A wheeled treatment bed stands on one lifting column, and this part joins the column to the two legs of the welded steel base. Measured from the column's axis, with x toward the head end, the legs are tubes 60 mm wide whose middle lines lie at y = ±202 mm beside the axis and spread by 4° each toward the foot end; the column's foot, 260 × 156 mm, sits level with the tubes' undersides and has 11 mm holes at x = ±102, y = ±55 mm, while the floor is 55 mm below. A patient sitting on the end of the bed brings 1,215 N·m about the cross axis, the floor is mopped wet, and 120 are needed a year.

The plate has to carry a bending moment from four bolts out to two legs that are not parallel. I cut it by laser from 15 mm S235, which welds readily to the tubes, and drill the holes in a jig. Bare S235 would rust above a wet floor, so the base is painted once it is welded, with the threads plugged.

Its sides follow the legs: 430 mm long, 455 mm wide at the foot end and 395 mm at the head end. Each edge lies 10 mm outside the tube's middle line. The plate therefore laps 40 mm of the tube and leaves 20 mm of its underside free for a fillet weld.

The moment pulls each bolt of one row with 1,215 / 0.204 / 2 = 3.0 kN. About 125 mm from the tube's wall, that bends half the plate's length to roughly 46 MPa. The M10 threads are cut straight into the plate; 15 mm gives one and a half diameters, so there are no nuts to reach from below.

CAD program (CadQuery, mm):

```python
"""Bed plate."""

from math import radians, tan
import cadquery as cq

SPLAY = 4
WHEEL_X = -710
WHEEL_Y = 252
BED_PLATE_T, BED_PLATE_X = 15, 215
COLUMN_BOLTS = [(sx * 102, sy * 55) for sx in (-1, 1) for sy in (-1, 1)]


def slope(angle):
    return tan(radians(angle))


def both_ways(half):
    """The corner points of an outline that is symmetric about its x axis."""
    return [*half, *((x, -y) for x, y in reversed(half))]


def leg_y(x):
    """The middle line of the fork leg on the +y side."""
    return WHEEL_Y - (x - WHEEL_X) * slope(SPLAY)


plate = (
    cq.Workplane("XY")
    .polyline(both_ways([(x, leg_y(x) + 10) for x in (BED_PLATE_X, -BED_PLATE_X)]))
    .close()
    .extrude(BED_PLATE_T)
    .edges("|Z")
    .fillet(10)
    .faces(">Z")
    .workplane(origin=(0, 0, BED_PLATE_T))
    .pushPoints(COLUMN_BOLTS)
    .hole(10)
)

result = plate
```
